A small indoor robot needs a removable top that looks like a lorry's cab, with grille, bonnet, windscreen, roof and rear wing. It drops between two upright side plates, 82 mm apart inside, whose M4 clearance holes hold it: a front pair, which is the datum, and a pair 99 mm behind at the same height. The plates end 7.5 mm above these holes. Stops on the plates' front edges, 83 to 88 mm ahead and 52 to 58 mm below, can back the nose, and so can the edge of an inner shelf 53 mm ahead and 30 mm below. Lower down, track covers leave 94 mm between them. The roof carries 1 kg on M3 screws. Pupils take the cab off and refit it many times; 1,000 are needed a year.

One blank of 1 mm steel can make the whole profile: three folds across it give grille, bonnet, windscreen and roof, and four tabs fold down from the roof's edges. It is laser cut and powder coated, with the windows, lamps, slits and vents cut in the flat.

The roof is 80 mm wide and leaves 1 mm at each side plate. The lamps' cheeks widen the grille to 91 mm, which covers the stops and still passes between the track covers. The nose stands 0.5 mm in front of its stops, so a push closes the gap and goes into the side plates.

The tabs carry M4 rivet nuts, because 1 mm of sheet holds less than two turns of thread. The payload's 10 N on the 99 mm span gives about 20 MPa, so the roof needs no rib. Eight 3.2 mm holes take the M3 screws. Relief slots end each tab's bend.

Pupils take hold of the free corners. Left plain, the wing's ends, the grille's foot and the lower forward corner of each front tab would be square, and each rear tab would have a 59° point. All of these are rounded to 2 mm in the blank.

CAD program (build123d, mm):

```python
"""Cab. Grille, bonnet, windscreen, roof and wing from one blank, with four tabs for the side plates.

x = 0 is midway between the side plates, the nose points to -y, and z = 0 is the floor that the robot stands on.
The front pair of holes, the datum, is at y = -35.5, z = 126.
"""

import math
from build123d import *

SHEET = 1  # the folded body
BEND_R = 1  # inside radius of every bend
FOLD = BEND_R + SHEET  # from a flange's outer face to the start of its bend
RELIEF = 1.2  # width of a bend relief
CORNER_R = 2  # on the square and pointed corners that pupils take hold of
CLEAR = {2: 2.4, 3: 3.4, 4: 4.5, 5: 5.5, 6: 6.6}  # clearance holes by thread
SPARE_HOLE = 3.2  # for the owner's M3 screws
RIVET_HOLE = {4: 6, 5: 7}
RIVET_HEAD = 0.5  # a reduced head's height
HULL_X = 41  # inner face
FLANGE_X = HULL_X - RIVET_HEAD  # outer face of the flanges that lie between the plates
FLAT_X = FLANGE_X - FOLD  # where their bends start
ROOF_SCREWS = [(-35.5, 126), (63.5, 126)]
CAB_W, ROOF_Z, BONNET_Z, CAB_SLOPE = 80, 133, 93.5, 50
GRILLE_L, BONNET_FRONT_Y, BONNET_REAR_Y = 41.5, -104, -92.5
BROW_Y = BONNET_REAR_Y + (ROOF_Z - BONNET_Z) / math.tan(math.radians(CAB_SLOPE))
GRILLE_W = 91  # over the lamps' cheeks; grille points are (x, up the slope)
GRILLE_EDGE = [(18.5, 5.5), (26.5, 0), (CAB_W / 2, 0), (CAB_W / 2, 8), (GRILLE_W / 2, 13), (GRILLE_W / 2, 25.5), (CAB_W / 2, 31)]
GRILLE_SLITS, GRILLE_SLIT_W = [[(9, 22), (18, 27.7), (37, 27.7)], [(9, 16), (18, 10.3), (37, 10.3)]], 2
HEADLAMP = [(20, 20.5), (31, 20.4), (44, 23.7), (41, 15.5), (32, 14.8), (22, 16.5)]  # upper arc, lower arc
FOG_LAMP_AT, FOG_LAMP = (31.7, 3.9), (10.5, 3.2)
WINDOW_AT, WINDOW = (18.7, 30), (31, 20.5)
VENT_AT, VENT, VENT_PITCH, VENTS = (30, 11.7), (10, 1.5), 3, 4
WING_EDGE = [(24, 95), (33, 102), (CAB_W / 2, 102)]
WING_SLIT, SLIT_W = [(2, 77), (6, 82), (20, 82), (28, 90)], 1.6
ROOF_GRID_Y, ROOF_GRID = 26, (52, 16.5, 2, 4)  # pitches and counts
ROOF_HOLES = [(5.5, -36.5), (11, 73)]
ROOF_SLOT_AT, ROOF_SLOT = (-27, -36.5), (11, 4)
TAB_TOP_Z = ROOF_Z - FOLD
ROOF_TABS = [[(-46, TAB_TOP_Z), (-46, 117.5), (-34, 117.5), (-18, TAB_TOP_Z)], [(55.5, TAB_TOP_Z), (48.5, 119.5), (67, 119.5), (77.5, TAB_TOP_Z)]]


def slant(point, angle, length):
    """The point that lies length away at angle."""
    return point[0] + length * math.cos(math.radians(angle)), point[1] + length * math.sin(math.radians(angle))


def both_sides(half):
    """A line of points with its mirror image before it."""
    return [(-x, y) for x, y in reversed(half)] + list(half)


def beside(line, distance):
    """The line that runs at a distance to the right of this one, with mitred corners."""
    points = [Vector(p) for p in line]
    rights = [(b - a).normalized().cross(Vector(0, 0, 1)) for a, b in zip(points, points[1:])]
    pairs = zip(rights[:1] + rights, rights + rights[-1:])
    return [tuple(p + (m + n) * (distance / (1 + m.dot(n))))[:2] for p, (m, n) in zip(points, pairs)]


def outline(*points):
    """A polygon's corners, anticlockwise."""
    area = sum(a[0] * b[1] - a[1] * b[0] for a, b in zip(points, points[1:] + points[:1]))
    return points if area > 0 else points[::-1]


def slit(line, width):
    """The outline of a slit along a line."""
    return outline(*beside(line, width / 2), *reversed(beside(line, -width / 2)))


def corners(sketch, *points):
    """The sketch's corners nearest to the points."""
    return [sketch.vertices().sort_by_distance((*p, 0))[0] for p in points]


def strip(*line, thickness=SHEET):
    """The section of a bent strip: the line is one face, and the metal lies to its right."""
    back = beside(line, thickness)
    with BuildSketch() as section:
        Polygon(*outline(*line, *reversed(back)), align=None)
        for k in range(1, len(line) - 1):
            a, b, c = (Vector(p) for p in line[k - 1:k + 2])
            outer, inner = (line[k], back[k]) if (b - a).cross(c - b).Z < 0 else (back[k], line[k])
            fillet(corners(section, inner), BEND_R)
            fillet(corners(section, outer), BEND_R + thickness)
    return section.sketch


def bend(start, angle, length, thickness=SHEET):
    """A bend along the x axis of the plane start, which lies on the sheet's outer face: it starts toward +y and turns inward."""
    with BuildPart() as fold:
        with BuildSketch(Plane.XZ):
            Rectangle(length, thickness, align=(Align.CENTER, Align.MAX))
        revolve(axis=Axis((0, 0, -BEND_R - thickness), (-1, 0, 0)), revolution_arc=angle)
    return start * fold.part


def edge(at, way, normal):
    """The plane of a sheet's edge at a point, from which a bend goes on along way."""
    return Plane(at, x_dir=Vector(way).cross(Vector(normal)), z_dir=normal)


def ramp(y, z, slope):
    """A plane across the robot that rises from (y, z) toward the tail."""
    return Plane((0, y, z), x_dir=(1, 0, 0), z_dir=(0, -math.sin(math.radians(slope)), math.cos(math.radians(slope))))


GRILLE = ramp(*slant((BONNET_FRONT_Y, BONNET_Z), CAB_SLOPE, -GRILLE_L), CAB_SLOPE)
WINDSCREEN = ramp(BONNET_REAR_Y, BONNET_Z, CAB_SLOPE)

wing_y = WING_EDGE[-1][1]
with BuildPart() as cab:
    waist = slant((BONNET_FRONT_Y, BONNET_Z), CAB_SLOPE, GRILLE_EDGE[-1][1] - GRILLE_L)
    extrude(Plane.YZ * strip(waist, (BONNET_FRONT_Y, BONNET_Z), (BONNET_REAR_Y, BONNET_Z), (BROW_Y, ROOF_Z), (wing_y, ROOF_Z)), CAB_W / 2, both=True)
    fillet(cab.edges().filter_by(Axis.Z), CORNER_R)  # the wing's ends
    with BuildSketch(GRILLE) as grille:
        Polygon(*outline(*both_sides(GRILLE_EDGE)), align=None)
        fillet(corners(grille, *both_sides([(CAB_W / 2, 0)])), CORNER_R)  # the foot
        with BuildLine():
            brow = ThreePointArc(*HEADLAMP[:3])
            chin = ThreePointArc(*HEADLAMP[3:])
            Line(brow @ 1, chin @ 0)
            Line(chin @ 1, brow @ 0)
        lamp = make_face(mode=Mode.SUBTRACT)
        mirror(lamp, Plane.YZ, mode=Mode.SUBTRACT)
        with Locations(*both_sides([FOG_LAMP_AT])):
            Rectangle(*FOG_LAMP, mode=Mode.SUBTRACT)
        for half in GRILLE_SLITS:
            Polygon(*slit(both_sides(half), GRILLE_SLIT_W), align=None, mode=Mode.SUBTRACT)
    extrude(amount=-SHEET)
    with BuildSketch(WINDSCREEN):
        with Locations(*both_sides([WINDOW_AT])):
            Rectangle(*WINDOW)
        with Locations(*both_sides([VENT_AT])):
            with GridLocations(0, VENT_PITCH, 1, VENTS):
                Rectangle(*VENT)
    extrude(amount=-SHEET, mode=Mode.SUBTRACT)
    with BuildSketch(Plane.XY.offset(ROOF_Z)):
        Polygon(*outline(*both_sides(WING_EDGE[:2])), align=None)
        Polygon(*slit(WING_SLIT, SLIT_W), align=None)
        with Locations(*ROOF_HOLES):
            Circle(CLEAR[4] / 2)
        for tab in ROOF_TABS:  # room for each tab's bend and its reliefs
            with Locations((CAB_W / 2, (tab[0][0] + tab[-1][0]) / 2)):
                Rectangle(2 * (CAB_W / 2 - FLAT_X), tab[-1][0] - tab[0][0])
            with Locations((CAB_W / 2, tab[0][0] - RELIEF / 2), (CAB_W / 2, tab[-1][0] + RELIEF / 2)):
                SlotOverall(2 * (CAB_W / 2 - FLAT_X + RELIEF), RELIEF)
        mirror(about=Plane.YZ)
        with Locations((0, ROOF_GRID_Y)):
            with GridLocations(*ROOF_GRID):
                Circle(SPARE_HOLE / 2)
        with Locations(ROOF_SLOT_AT):
            SlotOverall(*ROOF_SLOT)
    extrude(amount=-SHEET, mode=Mode.SUBTRACT)
    with BuildPart():
        for tab in ROOF_TABS:
            add(bend(edge((FLAT_X, (tab[0][0] + tab[-1][0]) / 2, ROOF_Z), (1, 0, 0), (0, 0, 1)), 90, tab[-1][0] - tab[0][0]))
        with BuildSketch(Plane.YZ.offset(FLANGE_X)) as tabs:
            for tab in ROOF_TABS:
                Polygon(*outline(*tab), align=None)
            fillet(corners(tabs, *[tab[1] for tab in ROOF_TABS]), CORNER_R)  # each tab's lower forward corner
            with Locations(*ROOF_SCREWS):
                Circle(RIVET_HOLE[4] / 2, mode=Mode.SUBTRACT)
        extrude(amount=-SHEET)
        mirror(about=Plane.YZ)

result = cab.part
```
